Top and rear of a fan-cooled module, 210 × 72 mm. x from the rear face, y from the centreline, depths from the top face.

- Two side walls carry it 1 mm down, with M2.5 threads at x = 40, 104, 183, y = ±32.5. The shelf roof is 1.2 mm above, so screws must be flush.
- The rear is closed down to 28.8 mm and lets out the air for 105 W; no 12.5 mm probe may enter.
- Shelf pegs, 2 wide and 12 long, enter from the rear at seven places 8 apart, y = -19 to 29, up to 0.5 off to either side.
- Coding keys slide in from the rear and block three of these places. They fill the sheet's thickness 4.6 wide up to x = 2.1, and a barb as wide springs up into it at x = 11.1 to 12.9.
- A fan (x = 189.2 to 209.2, y = -31 to 9) stands 0.8 proud and needs backing.
- A 1.5 mm lock bolt rises at y = 31 from x = 207.2 forward and pushes rearward with 100 N.
- Two earthing springs, 24 × 10 when flat, at (33.5, -21) and (169, 21), lie 0.8 deep; 3.4 mm tongues hook through 8.2 to 12 from their middles.
- Six 1 mm probes enter at y = -21, from x = 50, 2.54 apart.
- A gauge needs a 3.2 mm hole at (47.5, -31.5).
- 100,000 a year.

One sheet can be both top and rear: 1 mm 5052-H32 aluminium from a progressive die, bent between them with a 1 mm inside radius.

The rear leg has 21 openings of 8.5 × 5.2 mm. A further row runs half way round the bend, so more than half of the face is open, yet no opening is over 7 mm in its narrower direction. Seven slots, 3.4 mm wide and 13 mm long, take the pegs. Their ends widen to 4.8 mm.

The fan stands in a window open to the front. A tab bent down from the window's edge backs it with 0.4 mm of play. The bolt's notch is 2.2 mm wide and ends at x = 207. There 100 N on 1.5 × 1 mm is 67 MPa, well under the sheet's yield.

The spring seats are embossed 0.8 mm with 45° sides, 26 × 10.4 mm, each with two eyes 4.4 mm wide. Countersinks are 5.6 mm wide and 0.7 mm deep, which leaves 0.3 mm of straight edge. The screw cone continues into the walls. Six 1.6 mm holes admit the probes.

The model, in CadQuery:

```python
"""Cover. z runs upward, with the top face at z = 40.5; the brief's depths count down from there."""

import cadquery as cq

LENGTH = 210
HALF = 36
TOP, COVER_T = 40.5, 1
ROOF = TOP - COVER_T
HEAD_D = 5.6
SCREW_X, SCREW_Y = (40, 104, 183), 32.5
TOP_SCREWS = [(x, s * SCREW_Y) for s in (-1, 1) for x in SCREW_X]
GRILLE_FOOT, VENT, VENT_PITCH, VENT_COUNT, VENT_Z = 11.7, (8.5, 5.2), (10, 6.7), (7, 3), 22.4
SLOT_Y = [-19 + 8 * i for i in range(7)]
UPPER_VENT_Z, UPPER_VENT_W, CORNER_VENT = 33.4, 6.8, (-34.2, -26)
SLOT_W, SLOT_MOUTH, SLOT_NECK, SLOT_L, SLOT_END_W = 3.4, 2.2, 11, 13, 4.8
WINDOW_X, WINDOW_Y = 188, (-32, 10)
STOP_X, STOP_Y, STOP_L, RELIEF = 186.8, (-30, -23), 3, 1  # the tab behind the fan
PORTS, PORT_D = [(50 + 2.54 * i, -21) for i in range(6)], 1.6  # over the programming header
GAUGE_AT, GAUGE_D = (47.5, -31.5), 3.2
SEATS, SEAT_L, SEAT_W, SEAT_R, SEAT_H = [(33.5, -21), (169, 21)], 26, 10.4, 0.5, 0.8
EYE_X, EYE_W = (8.2, 12), 4.4  # at both ends of each seat, for the spring's tongues
SINK_HOLE = 4.2
CATCH_Y = 31
NOTCH_X = 207
NOTCH_W = 2.2


def strip(plane, x0, x1, turn, foot):
    """The section of a strip that runs along the roof from x0 to x1, then bends down to foot."""
    outer, inner = x1 + turn * bend, x1 + turn * (bend - COVER_T)
    return (
        plane.moveTo(x0, TOP)
        .lineTo(x1, TOP)
        .tangentArcPoint((outer, TOP - bend), relative=False)
        .lineTo(outer, foot)
        .lineTo(inner, foot)
        .lineTo(inner, TOP - bend)
        .tangentArcPoint((x1, ROOF), relative=False)
        .lineTo(x0, ROOF)
        .close()
    )


bend = 2 * COVER_T
cover = strip(cq.Workplane("XZ"), LENGTH, bend, -1, GRILLE_FOOT).extrude(HALF, both=True)

# Rear grille; the upper row runs half way round the bend
vents = cq.Sketch().rarray(*VENT_PITCH, *VENT_COUNT).rect(*VENT).reset().vertices().fillet(0.5)
cover = cover.cut(cq.Workplane("YZ", origin=(0, 0, VENT_Z)).placeSketch(vents).extrude(COVER_T))
for y0, y1 in [CORNER_VENT, *((y - UPPER_VENT_W / 2, y + UPPER_VENT_W / 2) for y in SLOT_Y)]:
    cover = cover.cut(
        cq.Workplane("XZ", origin=(0, y1, 0))
        .polyline([(0, UPPER_VENT_Z), (bend, UPPER_VENT_Z), (bend, TOP - bend), (0, TOP)])
        .close()
        .extrude(y1 - y0)
    )

# Coding slots, fan window, notch for the catch, holes
top = cq.Workplane("XY", origin=(0, 0, TOP))
side = [
    (0, SLOT_END_W / 2),
    (SLOT_MOUTH, SLOT_END_W / 2),
    (SLOT_MOUTH, SLOT_W / 2),
    (SLOT_NECK, SLOT_W / 2),
    (SLOT_NECK, SLOT_END_W / 2),
    (SLOT_L, SLOT_END_W / 2),
]
slot = side + [(x, -y) for x, y in reversed(side)]
for y in SLOT_Y:
    cover = cover.copyWorkplane(top).polyline([(px, y + py) for px, py in slot]).close().cutBlind(-bend)
cover = (
    cover.copyWorkplane(top)
    .polyline(
        [
            (WINDOW_X, WINDOW_Y[0]),
            (LENGTH, WINDOW_Y[0]),
            (LENGTH, WINDOW_Y[1]),
            (WINDOW_X, WINDOW_Y[1]),
            (WINDOW_X, STOP_Y[1] + RELIEF),
            (STOP_X - 0.5, STOP_Y[1] + RELIEF),
            (STOP_X - 0.5, STOP_Y[0] - RELIEF),
            (WINDOW_X, STOP_Y[0] - RELIEF),
        ]
    )
    .close()
    .cutBlind(-bend)
    .pushPoints([((NOTCH_X + LENGTH) / 2, CATCH_Y)])
    .rect(LENGTH - NOTCH_X, NOTCH_W)
    .cutBlind(-bend)
    .pushPoints(PORTS)
    .circle(PORT_D / 2)
    .cutBlind(-bend)
    .pushPoints([GAUGE_AT])
    .circle(GAUGE_D / 2)
    .cutBlind(-bend)
    .pushPoints(TOP_SCREWS)
    .cskHole(SINK_HOLE, HEAD_D, 90, depth=bend)
)
stop = strip(cq.Workplane("XZ", origin=(0, STOP_Y[1], 0)), STOP_X - 0.5, STOP_X, 1, TOP - bend - STOP_L)
cover = cover.union(stop.extrude(STOP_Y[1] - STOP_Y[0]))

# Spring seats: embossed down, each with two eyes
seats = cq.Sketch().push(SEATS).rect(SEAT_L, SEAT_W).reset().vertices().fillet(SEAT_R)
emboss = cq.Workplane("XY", origin=(0, 0, ROOF - SEAT_H)).placeSketch(seats).extrude(SEAT_H, taper=-45)
cover = cover.union(emboss).cut(emboss.translate((0, 0, COVER_T)))
cover = (
    cover.copyWorkplane(top)
    .pushPoints([(x + s * sum(EYE_X) / 2, y) for x, y in SEATS for s in (-1, 1)])
    .rect(EYE_X[1] - EYE_X[0], EYE_W)
    .cutBlind(-bend)
)

result = cover
```
